- An airlock door on the face of a cabinet column turns on two bought friction hinges. This part carries their fixed halves at the right height above that face.
- Datum: the hinge line on the column's face, x from the centre, v up the face.
- The door is 222 mm wide and begins at v 0.5. When shut, its outer face is 12.8 mm from the column, and both halves of each hinge must lie in that plane.
- Hinges: centred at x ±62, each 43 mm long, reaching down to v −18.5. Their leaves are 5 mm thick. M4 × 14 countersunk screws sit at v −12.5, 16 mm either side of each centre.
- The column's face is 10 mm acrylic and ends at v −25.5. It has M4 threads at x ±98, v −12.
- Load: 50 N pressed on the open door, 253 mm from the hinge line, against the hinges' stops.
- Wiped with detergent or dilute bleach.
- Make 80 a year.

Both halves of a hinge have to lie in one plane, so the strip must be exactly as high as the shut door's face. No stock sheet is 12.8 mm thick. I rout the strip from 15 mm acrylic and face it down to that size.

It is 222 mm long, like the door's width, and 25 mm wide. It fills the face from its lower end to 0.5 mm below the hinge line, which leaves a 1 mm gap under the door.

The hinges take four M4 threads, tapped right through. The screws reach 9 mm into them. With 50 N on the open door a hinge tries to rock about its lower edge, 6 mm from the screws. Each screw then pulls with 50 × 253 / 6 / 4 = 530 N, or 530 / (π × 4 × 9) = 4.7 MPa in the thread, which acrylic bears.

Two 4.5 mm holes at x ±98 take the screws into the column. They lie outside the hinges, so those screws can be reached with the hinges on.

The model, in FreeCAD:

```python
"""Hinge strip."""

import FreeCAD as App
import Part
from FreeCAD import Vector

M4_FREE = 4.5
SEAL_GAP = 2.8
COLUMN_V = 37.5
DOOR_W = 222
DOOR_T = 10
DOOR_V = 63
HINGE_X, STRIP_SCREWS = 62, [(-98, -12), (98, -12)]
HINGE_HOLE = (16, 12.5)


def shifted(points, by):
    return [(x + by[0], y + by[1]) for x, y in points]


DOOR_FACE = SEAL_GAP + DOOR_T


def span(x0, x1, y0, y1, radius):
    box = Part.makeBox(x1 - x0, y1 - y0, DOOR_FACE, Vector(x0, y0, 0))
    upright = [e for e in box.Edges if e.BoundBox.ZLength > DOOR_FACE / 2]
    return box.makeFillet(radius, upright)


def holes(points, d):
    return [Part.makeCylinder(d / 2, DOOR_FACE + 2, Vector(x, y, -1)) for x, y in points]


def hinge_screws(side):
    return [(s * HINGE_HOLE[0], side * HINGE_HOLE[1]) for s in (-1, 1)]


strip = span(-DOOR_W / 2, DOOR_W / 2, COLUMN_V - DOOR_V, -0.5, 2)
cuts = holes(STRIP_SCREWS, M4_FREE)
cuts += holes([p for x in (-HINGE_X, HINGE_X) for p in shifted(hinge_screws(-1), (x, 0))], 4)
strip = strip.cut(cuts)

result = strip
Part.show(result)
```
